An air-blast nozzle needs a foot that joins its sheet-steel barrel to the outlet valve. Take the end that enters the valve as zero.

Valve side: a 1 1/2 inch parallel pipe port (ISO 7) with 13.5 mm of thread, a floor 17 mm deep and a 32 mm bore behind it. The joint is hand tight at 10.5 mm. The fitter must be able to wrench it on to anywhere between 14 and 16.3 mm, to set the nozzle's angle, and nothing may touch the valve's end face before that.

Barrel side: a round tube 42.4 mm outside and 38.4 mm inside, starting 46 mm from zero and to be welded on all round. The barrel's mouth is 221 mm from zero and may get a 150 N knock from the side. The blast is 8 bar air, and the nozzle is coated after welding. Yearly need: 5,000.

The barrel is welded on, so this is mild steel S235, turned and threaded on a lathe and coated with the finished nozzle.

The taper thread runs out in a 48.3 mm cone, and the 50.8 mm body starts only at 19 mm. Even wrenched in to 16.3 mm, it stays 2.7 mm off the valve's face.

The bore is 38.1 mm, which meets the barrel's 38.4 mm almost flush. At the thread's root the wall is still about 3.4 mm. A 150 N knock, 207 mm from the valve's face, bends that section with only 31,000 / 4,240 = 7 MPa.

At the other end a socket 43.4 mm across and 10 mm deep locates the barrel, with 1 mm of play for a pressed and welded tube. The part is 56 mm long overall. Its outside tapers over the last 5 mm to a rim 1.2 mm thick, which heats up with the barrel's thin sheet and gives the weld its place.

CAD program (CadQuery, mm):

```python
"""Nozzle base."""

import cadquery as cq

PIPE_LARGE = dict(d=47.8, pitch=2.309, gauge=10.5)  # 1 1/2 inch; ISO 7 allows a gauge of 10.4 to 15
TAPER = 1 / 16
PIPE_D = 48.3
WELD_PLAY = 1  # on the diameter: the barrel is a pressed and welded tube
BASE_D, BASE_LENGTH, BASE_SHOULDER, BASE_CHAMFER = 50.8, 56, 19, 2.5
BASE_BORE, SOCKET_DEPTH = 38.1, 10
BARREL_D = 42.4


def root(thread):
    """The diameter of a bolt thread's relief and lead-in."""
    return round(thread["d"] - 1.4 * thread["pitch"], 1)


def taper_d(pipe, length):
    """A taper thread's diameter at this length from its tip."""
    return round(pipe["d"] + TAPER * (length - pipe["gauge"]), 3)


def taper(pipe, tip, length):
    """Outline of a taper thread that points down: lead-in, thread and the cone that wedges in the port."""
    # Up to a turn past the gauge plane it is drawn at the major diameter; a full-profile insert cuts the taper there
    lead = (pipe["d"] - root(pipe)) / 2
    return [
        (root(pipe), tip),
        (pipe["d"], tip + lead),
        (pipe["d"], tip + pipe["gauge"] + pipe["pitch"]),
        (taper_d(pipe, length), tip + length),
    ]


PIPE_END = taper(PIPE_LARGE, 0, PIPE_LARGE["gauge"] + (PIPE_D - PIPE_LARGE["d"]) / TAPER)  # the cone runs out in the pipe
BASE_THREAD = [*PIPE_END, (PIPE_D, BASE_SHOULDER), (BASE_D, BASE_SHOULDER)]
BASE_TOP = [(BASE_D, BASE_LENGTH - 2 * BASE_CHAMFER), (BASE_D - 2 * BASE_CHAMFER, BASE_LENGTH)]

outline = [(BASE_BORE, 0), *BASE_THREAD, *BASE_TOP, (BASE_BORE, BASE_LENGTH)]

base = (
    cq.Workplane("XZ")
    .polyline([(d / 2, z) for d, z in outline])
    .close()
    .revolve(360, (0, 0), (0, 1))
    .faces(">Z")
    .workplane(origin=(0, 0, BASE_LENGTH))
    .hole(BARREL_D + WELD_PLAY, SOCKET_DEPTH)
)

result = base
```
